If a hose bursts, a valve on the cylinder keeps a grapple's jaws shut. A steel pipe brings the oil from that valve to the far end of the barrel. Your piece turns it from the pipe into the barrel. A leak here drops the load.

Datum: the centre of the barrel's 6 mm feed hole, which points radially out. The barrel is 65 mm outside. The pipe, 12 mm outside and 8 inside, runs parallel to the barrel with its axis 51 mm from the barrel's, in line with the hole. It arrives from one side and ends 9.5 mm before the datum. On the other side, a weld seam covers the barrel from 11 mm onward.

Expect peaks of 250 bar, and up to 36 L/min when the jaws open. One per grapple, 300 a year.

No joint that can shake loose belongs between valve and cylinder, so both pipe and barrel are welded to this block. That calls for S355. It is milled from flat bar, 20 × 20 mm in plan, with a 65 mm saddle.

The pipe enters a socket 12.1 mm wide and 4 mm deep, which holds it in line for welding. Behind it an 8 mm bore continues the pipe's own, and meets a 6 mm hole drilled up from the saddle. The bore stops 3.5 mm short of the back, so no plug is needed.

The top stands 61 mm from the barrel's axis, which leaves about 4 mm of steel round the socket, above and at the sides. Behind the feed hole the block extends only 6.5 mm, clear of the seam at 11.

Oil under the whole saddle would lift with 20 × 20 × 25 MPa = 10 kN, little for 80 mm of weld.

The part in CadQuery (millimetres):

```python
"""Pipe block. Leads the feed pipe into the cap side."""

import cadquery as cq

FEED_HOLE = 6
BARREL_D = 65
SLIP = 0.1
PIPE_BLOCK = (20, 61, 20)
BLOCK_PORT = 51
BLOCK_R = 4
PIPE_D = 12
PIPE_WALL = 2
PIPE_SOCKET = 4
PIPE_FEED = 13.5
PIPE_BORE = PIPE_D - 2 * PIPE_WALL


def make_block(size, feed, feed_d):
    """Sits on the barrel with its front at z = 0, and is drilled from the saddle so far behind it."""
    width, top, length = size
    barrel = cq.Workplane("XY").circle(BARREL_D / 2).extrude(-length)
    feed_hole = cq.Workplane("XZ", origin=(0, 0, -feed)).circle(feed_d / 2).extrude(-BLOCK_PORT)
    return (
        cq.Workplane("XY", origin=(0, 0, -length))
        .box(width, top, length, centered=(True, False, False))
        .edges("|Z and >Y")
        .fillet(BLOCK_R)
        .cut(barrel)
        .cut(feed_hole)
    )


result = (
    make_block(PIPE_BLOCK, PIPE_FEED, FEED_HOLE)
    .faces(">Z")
    .workplane(origin=(0, BLOCK_PORT, 0))
    .cboreHole(PIPE_BORE, PIPE_D + SLIP, PIPE_SOCKET, PIPE_FEED + FEED_HOLE / 2)
)
```
